- One cheek of a small yoke behind a toy robot's head. Two cheeks stand either side of a 7.8 mm spacer.
- A friction pin holds each cheek to the robot: hole 4.9 mm, with a 6.2 × 0.8 mm recess at the mouth for the pin's collar or lip.
- A cross axle ties the cheeks together 16 mm from that pin. It is 4.7 mm over the tips with 1.8 mm arms, one arm pointing at the pin, and 23.5 mm long. The cheeks must not twist on it.
- Bricks across the robot sit 8 mm apart.
- Worst load: a 50 N thumb on the axle, shared by both cheeks.
- It goes into a kit of 8 mm grid bricks and should be useful in other models.
- Needed: 200,000 a year.

Two holes 16 mm apart would do the job. I fill in the grid hole between them and add one beyond the axle, which makes a four-hole beam, 31.4 mm long, that a child can use elsewhere. The third hole is the cross; the rest take pins.

It is 7.8 mm thick, 0.2 mm less than the spacing, so the stack of cheek, spacer and cheek goes together without forcing. Each cheek sees 25 N × 16 mm = 400 N mm at the pin hole. With 46 mm³ of section left there, that is 9 MPa, so ABS has plenty in hand.

The cross hole clears the axle and grips it only by two small ribs in the middle 2.8 mm, so it pushes on by hand. All four holes run one way. The mould parts at mid-thickness and needs no slides, and pockets between the holes save plastic.

The model, in CadQuery:

```python
"""Link beam."""

import math
import cadquery as cq

M = 8  # one module
BEAM_W = 7.4
BEAM_T = 7.8
HOLE_D, LAND, RECESS_D, RECESS_DEPTH = 4.9, 2.8, 6.2, 0.8
POCKET_DEPTH, POCKET_Y, POCKET_R = 2.8, (1.3, 2.6), 3.99
AXLE_D, AXLE_ARM = 4.7, 1.8
AXLE_PLAY, RIB_W = 0.1, 0.8  # a cross hole clears its axle all round, but for two ribs
GRIP = 0.03  # of those ribs on one pair of tips: they spring the ring oval, so that a hole slides at 3 to 10 N, with under 10 MPa in its wall
DRAFT = 0.6
SLOPE = math.tan(math.radians(DRAFT))


def cross(plane, play=AXLE_PLAY):
    """Section of a cross hole without its ribs, drawn on a workplane."""
    r = (AXLE_D + play) / 2
    a = (AXLE_ARM + play) / 2
    t = math.sqrt(r**2 - a**2)
    return (
        plane.moveTo(t, -a)
        .threePointArc((r, 0), (t, a))
        .lineTo(a, a)
        .lineTo(a, t)
        .threePointArc((0, r), (-a, t))
        .lineTo(-a, a)
        .lineTo(-t, a)
        .threePointArc((-r, 0), (-t, -a))
        .lineTo(-a, -a)
        .lineTo(-a, -t)
        .threePointArc((0, -r), (a, -t))
        .lineTo(a, -a)
        .close()
    )


def pin_hole(thickness=BEAM_T):
    """Through hole along z: a land that grips in the middle, then draft, and a recess at each mouth."""
    floor = thickness / 2 - RECESS_DEPTH
    mouth = [
        (HOLE_D / 2, LAND / 2),
        (HOLE_D / 2 + (floor - LAND / 2) * SLOPE, floor),
        (RECESS_D / 2 - 0.03, floor),
        (RECESS_D / 2 + 0.02, thickness / 2 + 0.5),
        (0, thickness / 2 + 0.5),
    ]
    profile = [(r, -z) for r, z in mouth[::-1]] + mouth
    return cq.Workplane("XZ").polyline(profile).close().revolve(360, (0, 0), (0, 1))


def cross_hole(length=M / 2):
    """Cross hole along z for a straight pull: a land with the ribs about z = 0, and draft out to each mouth."""
    ribs = cq.Workplane("XY").box(RIB_W, M, LAND).cut(
        cq.Workplane("XY").circle((AXLE_D - GRIP) / 2).extrude(LAND, both=True)
    )
    land = cross(cq.Workplane("XY")).extrude(LAND / 2, both=True).cut(ribs)
    rise = length - LAND / 2
    inner = cross(cq.Workplane("XY", origin=(0, 0, LAND / 2)))
    mouth = cross(inner.workplane(offset=rise), AXLE_PLAY + 2 * rise * SLOPE).loft(ruled=True)
    return land.union(mouth).union(mouth.mirror("XY"))


def pocket_section(plane, inset=0.0):
    """Section of a pocket between two holes that lie on the x axis, drawn on a workplane."""
    low, high = POCKET_Y[0] + inset, POCKET_Y[1] - inset
    middle = (low + high) / 2

    def side(y):
        return M / 2 - math.sqrt((POCKET_R + inset) ** 2 - y**2)

    return (
        plane.moveTo(-side(low), low)
        .lineTo(side(low), low)
        .threePointArc((side(middle), middle), (side(high), high))
        .lineTo(-side(high), high)
        .threePointArc((-side(middle), middle), (-side(low), low))
        .close()
    )


def pockets():
    """Cored from both faces, to both sides of the web between two holes that lie on the x axis."""
    floor = pocket_section(
        cq.Workplane("XY", origin=(0, 0, BEAM_T / 2 - POCKET_DEPTH)), POCKET_DEPTH * SLOPE
    )
    core = pocket_section(floor.workplane(offset=POCKET_DEPTH)).loft(ruled=True)
    cores = core.union(core.mirror("XZ"))
    return cores.union(cores.mirror("XY"))


def beam(count, crosses=()):
    """Straight row of holes along z; crosses are the indices of the holes that take an axle."""
    length = (count - 1) * M
    part = (
        cq.Workplane("XY")
        .center(length / 2, 0)
        .slot2D(length + BEAM_W, BEAM_W)
        .extrude(BEAM_T / 2, both=True, taper=DRAFT)
    )
    for k in range(count):
        hole = cross_hole() if k in crosses else pin_hole()
        part = part.cut(hole.translate((k * M, 0, 0)))
    for k in range(count - 1):
        part = part.cut(pockets().translate(((k + 0.5) * M, 0, 0)))
    return part


result = beam(4, crosses=(2,))
```
